Two of these guards stand in front of a 3 kg robot's chest and meet the floor first when it falls forward, each with up to 2.15 J. Each is held at both ends in blind sockets, 11 mm deep, in blocks 10 mm wide that can be bored to suit; the sockets' axes are parallel, point forward and lie 115 mm apart, one above the other. From the floor of the lower socket, that of the upper lies 3 mm further back, and the camera reaches 49 mm ahead and must never touch the ground. Eight are wanted a year, for use on carpet and hard floors.

The guard must give way far enough to take the energy, yet stop short of the camera. A metal rod would either take a lasting bend or pass a hard blow to the sockets, so I use nylon, PA6, as a 7 mm rod. A bore for it leaves 1.5 mm of wall in a 10 mm block.

The shape is a plain U. Its bend is a half circle of 57.5 mm radius, which joins the two socket axes without a kink. Straight legs of 26 and 29 mm carry it forward, and its front stands 87 mm ahead of the lower socket's floor. I estimate 12 mm of give when carpet grips it and 22 mm when it slides, which leaves at least 16 mm before the camera. This needs a drop test, and the worst fall may leave a slight set.

Bending to that radius strains the surface by 3.5 / 57.5 = 6%, so the rod is bent hot over a form and cools there.

The part in build123d (millimetres):

```python
"""Hoop. Fall bumper of grey nylon rod; its origin lies on the axis of the lower leg, 13.5 behind the floor of that leg's socket, and -Y is forward."""

from build123d import *

PANEL_T = 1.52  # 5052 sheet of panels and brackets
PELVIS_Z, PELVIS_T = 36, 6
PELVIS_TOP = PELVIS_Z + PELVIS_T
TOP_Z = 155.5  # underside of the top panel
TOP_FACE = TOP_Z + PANEL_T
HOOP_D = 7
HOOP_REACH = 97
HOOP_R = (TOP_FACE - PELVIS_TOP) / 2
HOOP_ENDS = (-13.5, -10.5)  # of its lower and its upper leg

# A forward fall brings up to 2.15 J to each hoop, and the camera stays 38 behind its front. Where its crown can slide aside on a smooth floor
# it gives 22 at 110 N; gripped by carpet it gives 12 at 300 N. Bone-dry nylon gives 8 at 420 N, which sockets and top panel still bear
turn, high = HOOP_R - HOOP_REACH, 2 * HOOP_R
with BuildPart() as hoop:
    with BuildLine(Plane.YZ) as path:
        Line((HOOP_ENDS[0], 0), (turn, 0))
        ThreePointArc((turn, 0), (-HOOP_REACH, HOOP_R), (turn, high))
        Line((turn, high), (HOOP_ENDS[1], high))
    with BuildSketch(Plane.XZ.offset(-HOOP_ENDS[0])):
        Circle(HOOP_D / 2)
    sweep(path=path.line)

result = hoop.part
```
